Cover the right-hand track of an unmanned tracked vehicle, from the nose to behind the sprocket, so mud and stones stay off the deck.

Coordinates in mm: out from the centreline, back from mid-length, up from the ground. The hull's side is at 470 out; ahead of -545 back its nose narrows, to 370 out at -850. The track lies between 485 and 715 out. It wraps a radius of 124 about (-445, 360) and of 146 about (455, 385).

A 9 kg side skirt, outer face at 750 out, bolts on with M8 screws at 732 out. Its top edge starts at (-620, 539) and rises 9 degrees for 1,110 mm, with screws 40, 380, 720 and 1,070 mm along it. Then it falls at 63 degrees, with screws 60 and 280 mm down. A 10 kg mast stands on a step welded on top. Bolts must go in from outside only. 50 a year.

The skirt's edge gives the line, so the fender is one sheet that follows it. It is laser cut from 2 mm S235, which welds to the hull, and folded three times without tooling of its own.

The main panel rises at 9 degrees and runs from the hull's side to 745 mm out, 3 mm short of the skirt's plate. Behind it a 72 degree fold turns the sheet down at 63 degrees for 326 mm. That rear plate passes the track on the sprocket with about 23 mm to spare.

In front, a 41 degree fold starts a guard over the front of the track. Its first facet is 80 mm long at the outer edge and 203 mm at the nose. A slanting fold of 42 degrees then turns a second, smaller facet down. The inner edge is cut to the slope of the nose, so one weld closes it.

Six 10.5 mm holes take M8 weld nuts on the underside, so the skirt's screws need only one tool.

The part in CadQuery (millimetres):

```python
"""Right fender."""

import math
import cadquery as cq


def sin(degrees):
    return math.sin(math.radians(degrees))


def cos(degrees):
    return math.cos(math.radians(degrees))


SKIN = 2
GAP = 0.1  # left at welded edges
WELD_NUT_HOLE = 10.5  # DIN 929 M8
HULL_X = 470
FACET_END = (370, -850)
CHEEK_END = (HULL_X, -545)
CORNER = 8  # on free corners of sheet
FENDER_START, FENDER_SLOPE, FENDER_LENGTH, FENDER_X = (-620, 539), 9, 1110, 745
FENDER = cq.Plane((0, *FENDER_START), (1, 0, 0), (0, -sin(FENDER_SLOPE), cos(FENDER_SLOPE)))  # underside
GUARD_FOLD, GUARD_OUTER, GUARD_INNER = 41, 80, 203
CHIN_FOLD, CHIN_TIP, CHIN_HEEL = 42, (188, 101), 31
FLAP_FOLD, FLAP_LENGTH = 72, 326
SKIRT_BOLT_X = 732
SKIRT_TOP_BOLTS, SKIRT_REAR_BOLTS = (40, 380, 720, 1070), (60, 280)


def fold(flat, a, b, angle):
    """A downward fold along a to b, at the rim of a flat that lies to the right of that line, and
    the plane of the flange behind it: x runs from a to b, y away from the fold."""
    start, end = flat.toWorldCoords(a), flat.toWorldCoords(b)
    along, length = (end - start).normalized(), math.dist(a, b)
    rim = cq.Plane(start, along, along.cross(flat.zDir))
    bend = (
        cq.Workplane(rim)
        .rect(length, SKIN, centered=False)
        .revolve(angle, (length, -SKIN), (0, -SKIN))
    )
    normal = flat.zDir * cos(angle) - rim.zDir * sin(angle)
    return bend, cq.Plane(start + (normal - flat.zDir) * SKIN, along, normal)


def cheek_x(y):
    return FACET_END[0] + (y - FACET_END[1]) * (CHEEK_END[0] - FACET_END[0]) / (CHEEK_END[1] - FACET_END[1])


FLAP_LINE = ((HULL_X + GAP, FENDER_LENGTH), (FENDER_X, FENDER_LENGTH))


def make_left_fender():
    inner = cheek_x(FENDER_START[0]) + 2 * GAP
    top = (
        cq.Workplane(FENDER)
        .polyline([
            (inner, 0),
            (FENDER_X, 0),
            *FLAP_LINE[::-1],
            (HULL_X + GAP, (CHEEK_END[1] - FENDER_START[0]) / cos(FENDER_SLOPE)),
        ])
        .close()
        .pushPoints([(SKIRT_BOLT_X, y) for y in SKIRT_TOP_BOLTS])
        .circle(WELD_NUT_HOLE / 2)
        .extrude(SKIN)
    )

    flap_bend, flap = fold(FENDER, *FLAP_LINE, FLAP_FOLD)
    flap_plate = (
        cq.Workplane(flap)
        .rect(FENDER_X - HULL_X - GAP, FLAP_LENGTH, centered=False)
        .pushPoints([(SKIRT_BOLT_X - HULL_X - GAP, y) for y in SKIRT_REAR_BOLTS])
        .circle(WELD_NUT_HOLE / 2)
        .extrude(SKIN)
    )

    guard_bend, guard = fold(FENDER, (FENDER_X, 0), (inner, 0), GUARD_FOLD)
    crease = (
        (0, GUARD_OUTER),
        (FENDER_X - cheek_x(guard.toWorldCoords((0, GUARD_INNER)).y) - 2 * GAP, GUARD_INNER),
    )
    guard_plate = (
        cq.Workplane(guard)
        .polyline([(0, 0), (FENDER_X - inner, 0), *crease[::-1]])
        .close()
        .extrude(SKIN)
    )

    chin_bend, chin = fold(guard, *crease, CHIN_FOLD)
    chin_plate = (
        cq.Workplane(chin)
        .polyline([(0, 0), (math.dist(*crease), 0), (math.dist(*crease) + 7, CHIN_HEEL), CHIN_TIP])
        .close()
        .extrude(SKIN)
        .edges(cq.selectors.NearestToPointSelector(chin.toWorldCoords((*CHIN_TIP, SKIN / 2)).toTuple()))
        .fillet(CORNER)
    )

    return (
        top.union(flap_bend)
        .union(flap_plate)
        .union(guard_bend)
        .union(guard_plate)
        .union(chin_bend)
        .union(chin_plate)
    )


result = make_left_fender().mirror("YZ")
```
